Two identical upright plates hold a 19 mm wide camera in the nose of a racing quadcopter and shield it in crashes. They stand between decks 25 mm apart, with inner faces 19.2 mm apart.

From the camera's axis, which lies 13.5 mm above the lower deck, each plate fits a slot in that deck, 6.2 × 2.6 mm, 2.5 mm deep and centred 3.5 mm forward. Above, it fits two round-ended pockets, 5.6 × 2.7 mm and 1.5 mm deep, 8.3 and 32.3 mm to the rear. The upper deck, 2.5 mm thick, ends 3.6 mm forward and must rest on its posts, not on these plates. A post passes 2.9 mm outside the inner face.

An M2 screw on each side holds the camera, whose tilt is set by hand. The plates should stand unaided until the upper deck goes on. 10,000 a year.

The decks can trap the plate, so it needs no screws of its own. Sheet of 2.5 mm fits the 2.6 mm slot and leaves 0.4 mm to the post. Sheet comes ±0.2 mm thick, though, and at 2.7 mm would not enter the slot, so the plates are cut from sheet gauged within 0.05 mm of size. Phenolic laminate proves the fit; carbon-epoxy is needed for flight.

The body is 24.8 mm high, 0.2 mm short of the deck gap, which keeps the upper deck on its posts. The upper tabs stop 0.2 and 0.4 mm short of their pocket floors. The rear tab has a 0.6 mm chamfer on both faces, since it strays most when the plate stands askew in its slot. The heel runs back behind the foot tab so that the plate stands by itself.

A horn rises in front of the upper deck's edge, and the front reaches 13 mm ahead of the camera's axis. Longer lenses stay exposed.

The camera screw has a slanted slot with 2 mm of travel. Plunged 1.5 mm reliefs clear the roots of the foot tab and the horn.

The part in OpenSCAD (millimetres):

```openscad
// Camera plate, drawn flat: x runs to the rear, y up from the lower deck's upper face, z through the thickness.
//
// The camera's axis is at x = -73.8, y = 13.5. Names that end in _Y are places along x.

$fn = 96;
eps = 0.01;

PLATE_T = 2.5;
DECK_GAP = 25;
LEAD_IN = 0.3;  // chamfer on the foot and front tabs
M2_HOLE = 2.2;
TAB_END_PLAY = 0.2;
CHEEK_H = DECK_GAP - 0.2;  // the top plate seats on the standoffs, not on the camera plates
FOOT_TAB_Y = -77.3;
FOOT_TAB_L = 6;
FOOT_TAB_H = 2.2;
FRONT_TAB_Y = -65.5;
REAR_TAB_Y = -41.5;
TOP_TAB_L = 3;
TOP_TAB_ROOT_R = 0.9;
POCKET_DEPTH = 1.5;
POCKET_LEAD_IN = 0.6;  // on the pockets' mouths and the rear tab, which it catches however the plate stands in its slot
FRONT_TAB_TIP = CHEEK_H + POCKET_DEPTH;
REAR_TAB_TIP = FRONT_TAB_TIP - 0.2;  // clear of the pocket's floor even if the upper deck sits slightly low at the rear
TAB_CORNER_R = 1;
TAB_TIP_R = 0.3;  // the tip's radius leads the tab into its slot
RELIEF_D = 1.5;
RELIEF_INSET = 0.5;
NOSE_TIP_Y = -77.4;
HEEL_Y = -69.5;  // well behind the plate's centre of mass, so that it stands by itself in its slot
CHEEK_BACK = [[HEEL_Y, 0, 0], [HEEL_Y, 1, 0.5], [-72, 4, 3], [-67.3, 19.7, 3]];
CHEEK_FINGER = [[-46, 20.3, 2], [REAR_TAB_Y + TOP_TAB_L / 2, 23, 2]];  // under the top plate
CHEEK_SADDLE = [[REAR_TAB_Y - TOP_TAB_L / 2, 24, 1], [-46, 22.8, 2], [-61, 22.8, 2], [-62.5, CHEEK_H, 0.5]];
HORN_Y = NOSE_TIP_Y - TAB_END_PLAY;
CHEEK_FRONT = [[HORN_Y, 27.2, 0.3], [-85, 24.8, 11], [-87.2, 14.3, 0.8], [-78.3, 7.8, 1.5], [-80.5, 2.3, 1.5],
               [-82.6, 1.5, 0.5], [-82.6, 0, 0]];
CAMERA_SLOT = [-73.8, 13.5];
CAMERA_SLOT_L = 4.2;
CAMERA_SLOT_ANGLE = -30;

function xy(c) = [c[0], c[1]];
function unit(v) = v / norm(v);
function reverse(list) = [for (i = [len(list) - 1 : -1 : 0]) list[i]];

// Unit vector from corner i of the outline towards the corner that is step places on.
function towards(outline, i, step) =
    let (n = len(outline))
    unit(xy(outline[(i + step + n) % n]) - xy(outline[i]));

// Points of the arc of radius r that rounds corner p, entered along d and left along e.
function arc(p, r, d, e) =
    let (
        turn = atan2(cross(d, e), d * e),
        side = sign(turn),
        centre = p - d * r * tan(abs(turn) / 2) + side * r * [-d[1], d[0]],
        start = atan2(d[1], d[0]) - side * 90,
        steps = max(2, ceil(abs(turn) * $fn / 360))
    )
    [for (i = [0 : steps]) let (a = start + turn * i / steps) centre + r * [cos(a), sin(a)]];

// The polygon through the corners, each rounded to its radius.
module profile(corners) {
    polygon([
        for (i = [0 : len(corners) - 1])
            let (p = xy(corners[i]), r = corners[i][2])
            each r == 0 ? [p] : arc(p, r, -towards(corners, i, -1), towards(corners, i, 1))
    ]);
}

// Centres of the reliefs that clear the cutter's radius out of each square corner whose radius is TAB_CORNER_R.
function dog_bones(outline) = [
    for (i = [0 : len(outline) - 1])
        let (a = towards(outline, i, -1), b = towards(outline, i, 1))
        if (outline[i][2] == TAB_CORNER_R && abs(a * b) < 1e-6)
            xy(outline[i]) + RELIEF_INSET * (a + b)
];

// Corners of a camera plate's tab, from its front root to its rear root.
function tab(y, length, root, tip, root_r) =
    let (front = y - length / 2, rear = y + length / 2)
    [[front, root, root_r], [front, tip, TAB_TIP_R], [rear, tip, TAB_TIP_R], [rear, root, root_r]];

FRONT_TAB = reverse(tab(FRONT_TAB_Y, TOP_TAB_L, CHEEK_H, FRONT_TAB_TIP, TOP_TAB_ROOT_R));
REAR_TAB = reverse(tab(REAR_TAB_Y, TOP_TAB_L, CHEEK_H, REAR_TAB_TIP, TOP_TAB_ROOT_R));
CHEEK_OUTLINE = concat(
    tab(FOOT_TAB_Y, FOOT_TAB_L, 0, -FOOT_TAB_H, TAB_CORNER_R), CHEEK_BACK, CHEEK_FINGER,
    [REAR_TAB[1], REAR_TAB[2]], CHEEK_SADDLE,
    FRONT_TAB, [[HORN_Y, CHEEK_H, TAB_CORNER_R]], CHEEK_FRONT
);
TAB_TIPS = [[FOOT_TAB_Y, FOOT_TAB_L, -FOOT_TAB_H, LEAD_IN],  // middle, length, height and chamfer of each
            [FRONT_TAB_Y, TOP_TAB_L, FRONT_TAB_TIP, LEAD_IN],
            [REAR_TAB_Y, TOP_TAB_L, REAR_TAB_TIP, POCKET_LEAD_IN]];

module slot(length, width) {
    hull()
        for (side = [-1, 1])
            translate([side * (length - width) / 2, 0])
                circle(d = width);
}

module plate() {
    difference() {
        linear_extrude(PLATE_T)
            profile(CHEEK_OUTLINE);

        translate([0, 0, -eps])
            linear_extrude(PLATE_T + 2 * eps) {
                translate(CAMERA_SLOT)
                    rotate(CAMERA_SLOT_ANGLE)
                        slot(CAMERA_SLOT_L, M2_HOLE);
                for (centre = dog_bones(CHEEK_OUTLINE))
                    translate(centre)
                        circle(d = RELIEF_D);
            }

        for (tip = TAB_TIPS, z = [0, PLATE_T])
            translate([tip[0], tip[2], z])
                rotate([0, 90, 0])
                    cylinder(r = tip[3], h = tip[1] + 2 * eps, center = true, $fn = 4);
    }
}

plate();
```
